- Left half of the hinge on which a robot's tablet head tilts; it also carries the tilt motor.
- Datum: tilt axis in the robot's middle plane, screen upright; x left, y rear, z up.
- The fixed neck's side is at x 16. A 12 mm journal comes out of it along the axis and needs a plain bush, 14 outside, with a 1 mm flange toward the neck.
- The tablet's mounting plate has its back at y −40, with M4 holes at x 37.5, z 0 and 75.
- Worm gearmotor: its face belongs at x 20.2, with M3 threads at y ±9, z −9 and 24. It gives 2 N m.
- The head's cover leaves room back to y 19 and down to z −18.
- Worst load: 100 N on a corner of the head puts about 430 N on this bush.
- Tilt: 10° forward to 30° back. Indoors. 50 a year.

The bush and the mounting plate lie in planes at right angles, so one bend joins them. I use 3 mm 5052 sheet, which bends well at an inside radius of 3 mm, laser-cut and then anodised black.

The ear stands at x 17.2, which leaves 1.2 mm to the neck for the bush's 1 mm flange. Its outer face at 20.2 is the motor's seat. Screw heads would foul the neck, so the four motor holes are countersunk from the inside. The 14 mm bush seat is reamed after bending.

The foot is 102 mm tall, from z −15 to 87, to take both M4 points of the plate; 5.4 mm holes hold clinch nuts. A load of 430 N, 40 mm behind the plate, makes 17 N m, or 230 N at each nut across their 75 mm. The foot bends most, between nut and ear: 230 × 17 on half its height, 51 × 3² / 6 = 77 mm³, is 51 MPa, well under the sheet's yield.

The ear tapers upward behind the foot and has 5 mm corners at the rear.

The part in FreeCAD (millimetres):

```python
"""Motor bracket."""

import FreeCAD as App
import Part
from FreeCAD import Vector
import math

REAR = Vector(0, 1, 0)
CLEAR = {2.5: 2.9, 3: 3.4, 4: 4.5, 5: 5.5, 6: 6.6}  # clearance holes, ISO 273
CLINCH_HOLE = {3: 4.2, 4: 5.4, 6: 8.7}
NECK_W = 32
CRADLE_Y = -43
CRADLE_T = 3
HINGE_HOLES = 75
EAR_X = NECK_W / 2 + 1.2
EAR_T = 3
BUSH_D = 14
EAR_LINE = [(46, CRADLE_Y + CRADLE_T + 1.5), (EAR_X + 1.5, CRADLE_Y + CRADLE_T + 1.5), (EAR_X + 1.5, 17)]
EAR_EDGE = ((-45, -15), (17, -15), (17, 33), (-20, 87), (-45, 87))
WORM_HOLES = [(y, z) for y in (-9, 9) for z in (-9, 24)]


def folded(line, thickness):
    """The section of a sheet bent square along this middle line, with an inside radius of one thickness."""
    start, corner, end = [Vector(x, y, 0) for x, y in line]
    u = (start - corner).normalize()
    v = (end - corner).normalize()
    centre = corner + (u + v) * (1.5 * thickness)
    diagonal = (u + v) * math.sqrt(0.5)
    inner, outer = thickness, 2 * thickness
    half = thickness / 2

    outer_arc = Part.Arc(centre - v * outer, centre - diagonal * outer, centre - u * outer)
    inner_arc = Part.Arc(centre - u * inner, centre - diagonal * inner, centre - v * inner)
    return Part.Face(Part.Wire([
        Part.LineSegment(start - v * half, centre - v * outer).toShape(),
        outer_arc.toShape(),
        Part.LineSegment(centre - u * outer, end - u * half).toShape(),
        Part.LineSegment(end - u * half, end + u * half).toShape(),
        Part.LineSegment(end + u * half, centre - u * inner).toShape(),
        inner_arc.toShape(),
        Part.LineSegment(centre - v * inner, start + v * half).toShape(),
        Part.LineSegment(start + v * half, start - v * half).toShape(),
    ]))


sheet = folded(EAR_LINE, EAR_T).translated(Vector(0, 0, -100)).extrude(Vector(0, 0, 200))

# Side outline of the bracket, with its two free corners rounded
points = [Vector(0, y, z) for y, z in EAR_EDGE]
ear = Part.Face(Part.makePolygon(points + points[:1])).extrude(Vector(60, 0, 0))
corners = [e for e in ear.Edges if e.BoundBox.XLength > 1 and e.CenterOfMass.y > 0]
ear = ear.makeFillet(5, corners)
bracket = sheet.common(ear)

holes = [Part.makeCylinder(BUSH_D / 2, 60, Vector(0, 0, 0), Vector(1, 0, 0))]
for z in (0, HINGE_HOLES):
    holes.append(Part.makeCylinder(CLINCH_HOLE[4] / 2, 10, Vector(HINGE_HOLES / 2, CRADLE_Y, z), REAR))

# Countersunk from the inner face of the ear, at 90 degrees
hole_r = CLEAR[3] / 2
sink_r = 6.8 / 2
for y, z in WORM_HOLES:
    at = Vector(EAR_X, y, z)
    drill = Part.makeCylinder(hole_r, EAR_T + 1, at, Vector(1, 0, 0))
    sink = Part.makeCone(sink_r, hole_r, sink_r - hole_r, at, Vector(1, 0, 0))
    holes.append(drill.fuse(sink))

result = bracket.cut(holes)
Part.show(result)
```
